- The foot on which a roughness pickup rides over the work; the stylus measures relative to it, 1.95 mm behind its lowest point.
- Work: machined metal, with feed marks up to 0.25 mm apart; flat faces, and bores from 8 mm along their axis.
- Force 0.3 N, sliding up to 1 mm/s over thousands of traces. It must neither wear nor scratch.
- The pickup can roll up to 3.5° either way.
- Mount, from the lowest point: a slot 1.00 mm wide in a steel shoe, open in front and below. Its half-round rear end lies 1.05 mm behind, its roof 2.8 mm above. The shoe's sole is 0.25 mm above the work and its front face 0.75 mm ahead.
- Quantity: 1,500 a year.

Any wear here changes the reading, so the skid is synthetic ruby, a sapphire crystal. It is harder than the steels it rides on and takes a fine polish. It is sawn and ground from a boule, then lapped and polished.

Along the trace the crown has a 40 mm radius. Over marks 0.25 mm apart it sinks only 0.25²/(8 × 40) = 0.0002 mm, so it passes over the texture that the stylus follows.

Across the trace the radius is 3 mm, below the 4 mm of the smallest bore, so it touches on its crown and not on its edges. That crown also covers the 3.5° of roll. The rim is blended at 0.15 mm so that no edge scratches.

The body is 2.1 mm long, 0.96 mm wide and 2.8 mm high, with half-round ends to match the slot. That leaves 0.02 mm a side for glue, and the front stands 0.3 mm out of the shoe.

CAD program (CadQuery, mm):

```python
"""Skid. A runner with a polished crown and a blended rim. Its origin is its lowest point."""

import cadquery as cq

GLUE_GAP = 0.04
SKID_W = 1
SKID_H = 2.8
SKID_R = 40
SKID_EDGE = 0.15
SKID_L = 2.1  # along the trace, in the shoe's slot
SKID_CROSS_R = 3  # across the trace: it bears on its crown through 6 degrees of roll each way

crown = (
    cq.Workplane(obj=cq.Solid.makeTorus(SKID_R - SKID_CROSS_R, SKID_CROSS_R))
    .rotate((0, 0, 0), (1, 0, 0), 90)
    .translate((0, 0, SKID_R))
)

skid = (
    cq.Workplane("XY")
    .slot2D(SKID_L, SKID_W - GLUE_GAP)
    .extrude(SKID_H)
    .intersect(crown)
    .faces("%TORUS")
    .edges()
    .fillet(SKID_EDGE)
)

result = skid
```
